A boat's forward camera sits in front of its electronics box and needs a weatherproof housing, open to the front.

From the housing's centre, X across and Y up:
- Behind: a flat 2 mm wall with M4 studs, 12 mm long, at (±69, ±20). Each has a flange 5.5 mm wide and 0.8 mm high. A 10 mm hole at (0, 18) leads into the dry box and must be sealed against rain.
- Inside: a camera card, 90 × 44 × 1.6 mm, with 3.2 mm holes at (±40, ±16). Its main lens stands 19 mm above it, and a second one, at (-23, 0), 9 mm. A 3 mm lead leaves its back straight into the hole.
- In front: a flat window, 122 × 68 mm, with 3.4 mm holes at (±54, ±27), on a 3 mm foam gasket that should be pressed to 2 mm.
- Room: a deck 36 mm above the centre, rails at X ±112.

Spray and sun. Twenty a year, without a mould.

Posts, bosses, a seal groove and a spigot in one piece would suit a mould, but 20 a year don't justify one. Printing in nylon powder gives them all at once. The bare print is porous, so it is sealed with paint.

The walls are 6 mm thick, wide enough for the gasket, and 31 mm deep. At the window's screws, bosses rise 2 mm above the rim. The window is screwed down onto them, so the gasket is always pressed to 2 mm and the screws can't bend the window.

The card stands on posts 11 mm high. Its main lens then ends at 31.6 mm, 1.4 mm behind the window, which keeps the rim out of its picture. The second ends at 21.6 mm, 11.4 mm behind the window. The nearest wall is 28 mm from its axis, so the rim stays out of its picture for at least 60° off that axis.

At the back, a 9.5 mm spigot lines the wall's hole so that its edge can't cut the lead. A groove round it takes a 14 × 2 mm O-ring. Ears, 4 mm thick, fit over the studs, with shallow pockets for the studs' flanges so that the back lies flat.

CAD program (build123d, mm):

```python
"""Camera housing."""

from build123d import *

UP = (Align.CENTER, Align.CENTER, Align.MIN)
DOWN = (Align.CENTER, Align.CENTER, Align.MAX)
CLEAR = {3: 3.4, 4: 4.5, 5: 5.5, 6: 6.6}
PILOT = 2.4  # for 3 mm screws that cut their thread in nylon
BOX_T = 2
GASKET_GAP = 2
STUD_FLANGE = 0.8  # weld studs, ISO 13918 PT: they need no holes in the wall
CAMERA_W, CAMERA_H, CAMERA_DEEP, CAMERA_WALL = 122, 68, 31, 4
CAMERA_EARS = [(x, y) for x in (-69, 69) for y in (-20, 20)]
WINDOW_SCREWS = [(x, y) for x in (-54, 54) for y in (-27, 27)]
WINDOW_BOSS = 6
CAMERA_POSTS, CAMERA_SEAT = [(x, y) for x in (-40, 40) for y in (-16, 16)], 11
CAMERA_LEAD, CAMERA_LEAD_D = (0, 18), 10


def camera_rim():
    with BuildSketch() as rim:
        RectangleRounded(CAMERA_W, CAMERA_H, 6)
        with BuildSketch(mode=Mode.SUBTRACT) as room:
            Rectangle(CAMERA_W - 12, CAMERA_H - 12)
            with Locations(*WINDOW_SCREWS):
                Circle(7, mode=Mode.SUBTRACT)
            fillet(room.vertices(), 2)
    return rim.sketch


with BuildPart() as housing:
    with BuildSketch():
        RectangleRounded(CAMERA_W + 30, CAMERA_H - 4, 6)
        with Locations(*CAMERA_EARS):
            Circle(CLEAR[4] / 2, mode=Mode.SUBTRACT)
        with GridLocations(2 * CAMERA_EARS[-1][0], 0, 2, 1):
            SlotOverall(14, 5, rotation=90, mode=Mode.SUBTRACT)
    extrude(amount=CAMERA_WALL)
    with Locations(*CAMERA_EARS):
        Hole(3.1, STUD_FLANGE + 0.4)  # clears the stud's flange
    extrude(camera_rim(), CAMERA_DEEP)
    with Locations(*CAMERA_POSTS):
        Cylinder(3.5, CAMERA_SEAT, align=UP)
    with Locations(*[(x, y, CAMERA_SEAT) for x, y in CAMERA_POSTS]):
        Hole(PILOT / 2, CAMERA_SEAT - 2)
    with Locations(*[(x, y, CAMERA_DEEP + GASKET_GAP) for x, y in WINDOW_SCREWS]):  # the window is screwed down onto these bosses
        Cylinder(WINDOW_BOSS / 2, GASKET_GAP, align=DOWN)
        Hole(PILOT / 2, 13)
    with BuildSketch():  # groove for a 14 x 2 O-ring round the lead
        with Locations(CAMERA_LEAD):
            Circle(9.6)
            Circle(6.8, mode=Mode.SUBTRACT)
    extrude(amount=1.5, mode=Mode.SUBTRACT)
    with Locations((*CAMERA_LEAD, 0)):  # the spigot lines the hole in the wall
        Cylinder(CAMERA_LEAD_D / 2 - 0.25, BOX_T + 1, align=DOWN)
        Hole(3)

result = housing.part
```
